The power receptacle of a servo motor has to stand off the frame, with room below for its wiring.

- Datum: the frame's flat top and the receptacle's axis.
- Frame: a bare milled land 34.4 square, corners 5.2, lies 0.3 below the flat. A gasket, 0.8 when squeezed, lies on the flat around it.
- Receptacle: flange 34.9 square, four M3 screws 27 apart that run down into the frame, barrel 25.4 across and 6 long, solder cups ending 10 below the flange. It needs a gasket of its own, 0.8 when squeezed.
- Underneath: a lead bush 18 across, 4 behind the axis, and an earth screw 11.5 ahead of it, its head ending 4.6 above the flat.
- Receptacle and frame must be joined by bare metal, as the protective earth.
- The flange may sit up to 21.5 above the flat: the motor may reach 44 above it, and the receptacle takes 22.5 from its flange's underside up.
- Splashed with coolant; 6,000 a year.

Two jobs meet at each end face: sealing and earthing. I keep them side by side, so that metal touches metal and the step beside it sets the gasket's squeeze.

- Below, the four screw columns run on as feet, 1.1 longer than the rim. They stand on the bare land while the rim holds its gasket at 0.8. Together they measure 34 square, 0.2 clear of the land's edge all round.
- Above, a recess 33 across and 0.8 deep takes the receptacle's gasket. The flange's corners sit on the faced metal outside it.
- The screws pass outside the upper gasket and inside the lower one, so coolant could run down their holes into the box. They go in with a locking sealant along their whole length, which shuts the holes.
- The flange comes to 21.5 above the flat, which uses all the height allowed, so the solder cups end about 7 above the earth screw's head.
- The inside is cross-shaped between the columns, to leave the most room for leads.

The box is die-cast in A380, 40 square on a 42 foot, with drafted walls. Feet and top are faced and masked from paint. The screw holes are 3.4.

The part in CadQuery (millimetres):

```python
"""Connector box. Z points up along the receptacle's axis, from the rim's underside, which lies 0.8 above the frame's flat top."""

from math import radians, tan
import cadquery as cq

CORE_DRAFT = 2
STOCK = 0.5
CAST_R = 0.5
GASKET_SET = 0.8
LAND_W, LAND_R, LAND_DEPTH, LAND_PLAY = 34.4, 5.2, 0.3, 0.2  # bare milled seat of the box's feet and of the earth lug
COVER_WALL = 3
POWER_SHELL = (34.9, 27, 28.6, 24, 25.4)  # MS3102A18-10P, 1 1/8-18 UNEF
BOX_W, BOX_H, BOX_WALL, BOX_CORNER, BOX_SHOULDER, BOX_FOOT, BOX_FOOT_H, BOX_HOLE, BOX_SCREW_HOLE = 40, 20.7, 2.5, 4, 3, 42, 3, 27, 3.4
BOX_FEET_W, BOX_FEET_R, BOX_FEET_H, BOX_RECESS_D = LAND_W - 2 * LAND_PLAY, LAND_R - LAND_PLAY, GASKET_SET + LAND_DEPTH, 33


def lean(height, angle=CORE_DRAFT):
    return height * tan(radians(angle))


def rounded_square(width, radius):
    return cq.Sketch().rect(width, width).vertices().fillet(radius).reset()


def level_edges(z):
    """Selects the edges that lie at height z, within the foot's outline."""
    reach = BOX_FOOT / 2 - 0.5
    return cq.selectors.BoxSelector((-reach, -reach, z - 0.1), (reach, reach, z + 0.1), boundingbox=True)


def box_room(z=0):
    """The room between the box's four screw columns, at height z."""
    w, c = BOX_W / 2 - BOX_WALL - lean(z), POWER_SHELL[1] / 2 - 3.5 - lean(z)
    return (
        cq.Sketch()
        .polygon([
            (w, -c), (w, c), (c, c), (c, w), (-c, w), (-c, c),
            (-w, c), (-w, -c), (-c, -c), (-c, -w), (c, -w), (c, -c), (w, -c),
        ])
        .vertices(">X or <X or >Y or <Y")
        .fillet(1.5)
        .reset()
        .vertices(cq.selectors.BoxSelector((-c - 1, -c - 1, -1), (c + 1, c + 1, 1)))
        .fillet(3.5)
        .reset()
        .moved(cq.Location(cq.Vector(0, 0, z)))
    )


ceiling = BOX_H - COVER_WALL

foot = (
    cq.Workplane("XY", origin=(0, 0, -STOCK))
    .placeSketch(rounded_square(BOX_FOOT, BOX_CORNER + 1))
    .extrude(BOX_FOOT_H + STOCK, taper=3)
)
# the screw columns run on as feet, inside the rim under which the gasket lies
feet = cq.Workplane("XY").placeSketch(rounded_square(BOX_FEET_W, BOX_FEET_R)).extrude(-BOX_FEET_H)
room = (
    cq.Workplane("XY")
    .placeSketch(box_room(-BOX_FEET_H - STOCK), box_room(ceiling))
    .loft(ruled=True)
)
opening_r = BOX_HOLE / 2 + 0.2
opening_h = COVER_WALL + STOCK
opening = cq.Solid.makeCone(
    opening_r - lean(opening_h, 3), opening_r, opening_h, cq.Vector(0, 0, ceiling), cq.Vector(0, 0, 1)
)

part = (
    cq.Workplane("XY", origin=(0, 0, -STOCK))
    .placeSketch(rounded_square(BOX_W + 0.6, BOX_CORNER + 0.3))
    .extrude(BOX_H + 2 * STOCK, taper=1.5)
    .faces(">Z")
    .edges()
    .fillet(BOX_SHOULDER)
    .union(foot)
    .intersect(cq.Workplane("XY").box(2 * BOX_FOOT, 2 * BOX_FOOT, BOX_H, centered=(True, True, False)))
    .union(feet)
    .cut(room)
)

# the sharp hollow edges of the casting, which its die must have rounded
part = part.edges(level_edges(BOX_FOOT_H) + level_edges(ceiling)).fillet(CAST_R).cut(cq.Workplane(obj=opening))

result = (
    part.copyWorkplane(cq.Workplane("XY", origin=(0, 0, BOX_H)))
    .circle(BOX_RECESS_D / 2)
    .cutBlind(-GASKET_SET)
    .copyWorkplane(cq.Workplane("XY", origin=(0, 0, BOX_H)))
    .rarray(POWER_SHELL[1], POWER_SHELL[1], 2, 2)
    .hole(BOX_SCREW_HOLE)
)
```
